Three lead-screw drives move the slides of a wafer prealigner, and each needs a body that holds its bearings and motor in line, 600 a year for clean, dry rooms. Along the axis from the bearings' outer face, in mm, come a bearing pair 13 across and 10 long, an M4 lock nut to 13.2, a coupling 12 across to 29.2 with set screws at 15.7 and 26.7, and at 36 a motor flange with four M2.5 screws on a 21 square; inner rings measure 6.9 across, and the outer rings' faces start at 10.1. A cap with two M2.5 screws, 10 above and below the axis, must clamp the outer rings, the mounting plate lies 14 below the axis with M3 threads 10 either side at 6 and 22, and thrust peaks at 0.024 N m x 2π x 0.27 / 0.001 m = 41 N.

Bearings, coupling and motor share one axis, so one block of 6061-T6, 28 mm square, holds them all. It is milled and anodised. Foot and bearing seat are cut in one set-up, which keeps the screw parallel to its slide.

The bearings enter from the front against a 2 mm shoulder. Its 10.5 mm hole touches only the outer ring and lets the lock nut, 8.1 mm over its corners, turn inside. Behind it a 15 mm bore gives the coupling 1.5 mm all round.

The front face stops 0.3 mm short of the bearings. The cap then presses on the rings; on a flush block it could land on the metal and leave them loose.

A 12 x 18 mm window opposite the foot reaches both set screws. The four mounting screws also go in from that side, with their heads sunk 3.2 mm. A 30 mm screw then enters the plate by 30 - 24.8 = 5.2 mm.

The part in CadQuery (millimetres):

```python
"""Drive block. The origin lies on the axis, in the bearings' outer face; the block runs toward -z, and its foot lies toward -y."""

import math
import cadquery as cq

SIDES = (-1, 1)
PITCH = {2: 0.4, 2.5: 0.45, 3: 0.5, 4: 0.7, 5: 0.8, 8: 1}  # M8 is fine
CLEAR = {2: 2.2, 2.5: 2.7, 3: 3.4, 4: 4.5}
COUNTERBORE = {2.5: 5, 3: 6}
MILL_R = 3.5
FLUSH = 3.2  # the counterbore that hides an M3 head
SEAT_LEAD_IN = 0.3
BLOCK_W, BLOCK_L, BLOCK_BORE, BLOCK_SHOULDER, BLOCK_WINDOW, BLOCK_WINDOW_Z = 28, 36, 15, 2, (12, 18), -22
BLOCK_SCREW_X, BLOCK_SCREW_Z = 10, (-6, -22)
FLANGE_SCREWS = 21
THRUST_BEARING = (4, 13, 5, 6.9)  # 724, angular contact: bore, outside, width, inner ring
THRUST_DEEP = 2 * THRUST_BEARING[2]  # a matched pair, back to back: ring bears on ring, so its 20 N of preload don't grow with the lock nut's 0.6 N m, and last to 56 N of thrust
THRUST_PROUD = 0.3  # the outer rings stand out of the block by more than their widths stray, so the cap clamps them; its screws take 0.2 N m
BEARING_CAP_SCREWS = 20
RING_CLEAR = 10.5

BLOCK_SCREWS = [(s * BLOCK_SCREW_X, z) for s in SIDES for z in BLOCK_SCREW_Z]


def tapped(d, depth):
    """The space of a tapped hole and its drill point, down from the origin."""
    drill = d - PITCH[d]
    drill_depth = depth + 3 * PITCH[d]
    return (
        cq.Workplane("XZ")
        .polyline([
            (0, 0),
            (d / 2, 0),
            (d / 2, -depth),
            (drill / 2, -depth),
            (drill / 2, -drill_depth),
            (0, -drill_depth - 0.3 * drill),
        ])
        .close()
        .revolve(360, (0, 0, 0), (0, 1, 0))
        .val()
    )


body = (
    cq.Workplane("XY", origin=(0, 0, -BLOCK_L))
    .rect(BLOCK_W, BLOCK_W)
    .extrude(BLOCK_L - THRUST_PROUD)
)

# The bearings' seat has a lead-in of 30 degrees.
seat_r = THRUST_BEARING[1] / 2
lead_in = SEAT_LEAD_IN / math.tan(math.radians(30))
shoulder_z = -THRUST_DEEP - BLOCK_SHOULDER
bores = (
    cq.Workplane("XZ")
    .polyline([
        (0, -THRUST_PROUD),
        (seat_r + SEAT_LEAD_IN, -THRUST_PROUD),
        (seat_r, -THRUST_PROUD - lead_in),
        (seat_r, -THRUST_DEEP),
        (RING_CLEAR / 2, -THRUST_DEEP),
        (RING_CLEAR / 2, shoulder_z),
        (BLOCK_BORE / 2, shoulder_z),
        (BLOCK_BORE / 2, -BLOCK_L),
        (0, -BLOCK_L),
    ])
    .close()
    .revolve(360, (0, 0, 0), (0, 1, 0))
)
body = body.cut(bores)

cap_screw = tapped(2.5, 5)
body = (
    body.copyWorkplane(cq.Workplane("XY", origin=(0, 0, -THRUST_PROUD)))
    .pushPoints([(0, s * BEARING_CAP_SCREWS / 2) for s in SIDES])
    .cutEach(lambda loc: cap_screw.moved(loc), True)
)

flange_screw = tapped(2.5, 6)
body = (
    body.copyWorkplane(cq.Workplane(cq.Plane((0, 0, -BLOCK_L), (1, 0, 0), (0, 0, -1))))
    .rarray(FLANGE_SCREWS, FLANGE_SCREWS, 2, 2)
    .cutEach(lambda loc: flange_screw.moved(loc), True)
)

# window to the coupling's screws
window = (
    cq.Workplane("XY", origin=(0, 0, BLOCK_WINDOW_Z))
    .box(BLOCK_WINDOW[0], BLOCK_W / 2, BLOCK_WINDOW[1], centered=(True, False, True))
    .edges("|Y")
    .fillet(MILL_R)
)
body = body.cut(window)

body = (
    body.copyWorkplane(cq.Workplane("ZX", origin=(0, BLOCK_W / 2, 0)))
    .pushPoints([(z, x) for x, z in BLOCK_SCREWS])
    .cboreHole(CLEAR[3], COUNTERBORE[3], FLUSH)
)

result = body
```
